A drone's upright headlamp is built from two opal plastic tubes, end to end, with one long LED board running through both. Design the joint in the middle.

- Tubes: 18 mm outside, 0.5 mm wall, on one axis. Their ends stop 1 mm either side of the joint's centre.
- LED board: 10 mm wide and 0.8 mm thick, centred on the axis and held only at its far ends, 266 mm apart. It must not flap or touch the tubes. It is already in place when the joint is slid along it.
- Warm air should pass.
- Loads: the lamp's own weight, about 17 grams, at about 11 g in a landing.
- It should hide as little of the light as it can. Ten a year.

At this load alignment is the whole job. A sleeve 20 mm long gives each tube 9 mm of seat. It is 20 mm outside with an 18.3 mm bore, leaving a wall of 0.85 mm, and the mouths are chamfered so the thin tubes start without catching. The 0.3 mm of play, which the glue fills, would let each tube lean by about 2°, over 4 mm at its far end. So the seats alone don't keep the two in line: both tubes must lie in one straight V-groove, with a gap in it for the sleeve, until the glue has set.

A 2 mm web across the middle stops both tubes. It is open to 8.8 mm diameter for the air. A 10.4 x 1.2 mm slot across that opening catches just the edges of the board, with 0.2 mm of play all round. This steadies the board at mid-length, where it would swing most, and still lets the collar slide along it.

I sinter it in PA12 with the bore upright, so the seats come out round. It is light in colour, to match the opal tubes.

The model, in FreeCAD:

```python
"""Lamp collar."""

import FreeCAD as App
import Part
from FreeCAD import Vector

BOND = 0.3
LEAD_IN = 0.3
LAMP_D = 18
LAMP_CAP_D = 20
LAMP_COLLAR_L = 20
LAMP_WEB = 2
LED_W = 10
LED_T = 0.8

bore_r = (LAMP_D + BOND) / 2
bore_l = (LAMP_COLLAR_L - LAMP_WEB) / 2

# a web that stops both tubes and guides the LED board by its edges
collar = Part.makeCylinder(LAMP_CAP_D / 2, LAMP_COLLAR_L, Vector(0, 0, -LAMP_COLLAR_L / 2))
for z in (-LAMP_COLLAR_L / 2, LAMP_WEB / 2):
    collar = collar.cut(Part.makeCylinder(bore_r, bore_l, Vector(0, 0, z)))

mouths = [
    e for e in collar.Edges
    if isinstance(e.Curve, Part.Circle)
    and abs(e.Curve.Radius - bore_r) < 1e-4
    and abs(abs(e.CenterOfMass.z) - LAMP_COLLAR_L / 2) < 1e-4
]
collar = collar.makeChamfer(LEAD_IN, mouths)

slot_w = LED_W + 0.4
slot_t = LED_T + 0.4
collar = collar.cut(Part.makeCylinder(LED_W / 2 - 0.6, LAMP_COLLAR_L, Vector(0, 0, -LAMP_COLLAR_L / 2)))
collar = collar.cut(
    Part.makeBox(slot_w, slot_t, LAMP_COLLAR_L, Vector(-slot_w / 2, -slot_t / 2, -LAMP_COLLAR_L / 2))
)

result = collar
Part.show(result)
```
